Each coil of a transformer sits on its core leg between two yokes, and a soft piece at either end must keep it from working loose although wound coils vary in height. The nominal gap between the coil's end cheek and the yoke is 2.5 mm. The coil's former, 36 × 58 mm outside with 2 mm corner radii, stands 1.5 mm into that gap. The yoke is 54 mm deep, centred on the leg, and covers the gap only over that depth; at the two outer legs it ends flush with the leg's outer face. Behind the leg, a slot for thermostat wires begins in the cheek 37.5 mm from the leg's axis and must stay open. A coil holds about 4 kg of copper and can reach some 170 °C; 7,200 pieces are used a year.

Silicone bears the 170 °C of a hot coil and stays soft. I cut the ring from 3 mm solid sheet of 40 Shore A with a steel-rule die, which costs little.

Fitted, it is pressed from 3 to 2.5 mm. The two of a coil therefore give 1 mm together, but the coil's weight takes its share of this at the lower end.

The eye is 36.2 × 58.2 mm, 0.1 mm clear of the former all round, and the former's end keeps the ring in place. The band is 6 mm wide. At the rear it ends 35.1 mm from the leg's axis, 2.4 mm short of the wire slot.

On an outer leg the yoke presses only the inner long side, 6 × 54 = 324 mm². The copper's 40 N on the lower ring makes 0.12 N/mm². The other sides carry no load there, but they close the ring so that it can't slip out.

Closed-cell silicone is too soft for that load. It gives by a quarter at some 0.04 to 0.1 N/mm², so the coil would sink by more than 0.75 mm, and one only 0.25 mm short would be loose at the top. That is why the sheet is solid. With a modulus of some 1.5 N/mm² it gives 0.12 / 1.5 × 3 = 0.24 mm under the weight, and a coil up to 0.75 mm short touches at both ends.

The part in OpenSCAD (millimetres):

```openscad
// Coil cushion. The yoke presses it by a sixth, so the two of a coil take up the tolerances of its height.

$fn = 96;

LIMB = 32;
STACK = 54;
CUSHION_W = 6;
CUSHION_T = 3; // solid silicone, 40 Shore A; closed-cell sheet would sink under the coil
FORMER_PLAY = 0.5;
FORMER_T = 1.5;
CHEEK_EYE = [for (size = [LIMB, STACK]) size + 2 * (FORMER_PLAY + FORMER_T) + 0.2];
CHEEK_EYE_R = FORMER_PLAY + FORMER_T;
CUSHION_OUTSIDE = [for (size = CHEEK_EYE) size + 2 * CUSHION_W];
CUSHION_OUTSIDE_R = CHEEK_EYE_R + CUSHION_W;

module rounded_rectangle(size, r) {
    offset(r = r)
        square([size[0] - 2 * r, size[1] - 2 * r], center = true);
}

linear_extrude(height = CUSHION_T)
    difference() {
        rounded_rectangle(CUSHION_OUTSIDE, CUSHION_OUTSIDE_R);
        rounded_rectangle(CHEEK_EYE, CHEEK_EYE_R);
    }
```
